Two places on each floor cleaning robot need the same hose connection, so 400 a year. One is a polyethylene tank's 5 mm wall with a 38 mm hole, the other an ABS cover's 4 mm wall with a 37.5 mm hole. Outside, a 38 mm rubber cuff is held by a 9 mm wide worm clamp. Inside the cover a second such cuff goes on. Inside the tank a float cage snaps on by hand: its sleeve is 37.8 in bore and covers 9 to 31 mm from the wall's outer face, with a bead of 36.7 bore at 14 to 15 mm. Air and dirty water pass at up to 18 kPa of suction, and the tank joint must never leak.

HDPE can be spin-welded to the polyethylene tank, which makes the joint one piece with the wall. At 400 a year it is turned from rod in two set-ups.

A flange 52 in diameter and 4 thick seats on either wall. The inner end is 37.6 in diameter: free in the tank's hole for welding, and a light press in the cover's, where the cuffs on both sides then hold it. It reaches 31 mm in, as far as the cage's sleeve. A groove 3 mm wide and 36.4 in diameter takes the bead, so the cage clicks on and pulls off for washing.

Outside, the cuff sits on 18 mm of plain 38 mm diameter, room for the 9 mm clamp, behind a barb of 39.5. The bore is 30 mm throughout, which leaves 3.2 mm of wall at the groove.

The model, in build123d:

```python
"""Tank spigot. Spin-welded into a tank's wall, or pressed into the rear cover and held between two cuffs; for 38 mm cuffs."""

from build123d import *

CUT = Mode.SUBTRACT
HOSE_D = 38
SPIGOT_L = 29


def shape(*corners):
    """A polygon of (x, y) or (x, y, radius) corners."""
    with BuildSketch(mode=Mode.PRIVATE) as outline:
        Polygon(*[c[:2] for c in corners], align=None)
        for c in corners:
            if len(c) > 2 and c[2]:
                fillet(outline.vertices().sort_by_distance((*c[:2], 0))[0], c[2])
    return outline.sketch


def spin(*profile, mode=Mode.ADD):
    """Revolves (radius, z) corners about z."""
    revolve(Plane.XZ * shape(*profile), Axis.Z, mode=mode)


HOSE_END = [(18.8, 0), (26, 0), (26, 4), (HOSE_D / 2 + 0.75, 4), (HOSE_D / 2 + 0.75, SPIGOT_L - 4), (HOSE_D / 2 - 1, SPIGOT_L)]
CLAMP_SEAT = (HOSE_D / 2, 4, 22)  # behind the barb: radius, from, to
TANK_SPIGOT = [(17.8, -31), (18.8, -30), *HOSE_END]
SPIGOT_GROOVE = (18.2, -16, -13)  # radius, from, to


def spigot(outside, *grooves):
    with BuildPart() as piece:
        spin((15, outside[0][1]), *outside, (15, SPIGOT_L))
        for r, z0, z1 in grooves:
            spin((r, z0), (21, z0), (21, z1), (r, z1), mode=CUT)
    return piece.part


result = spigot(TANK_SPIGOT, CLAMP_SEAT, SPIGOT_GROOVE)
```
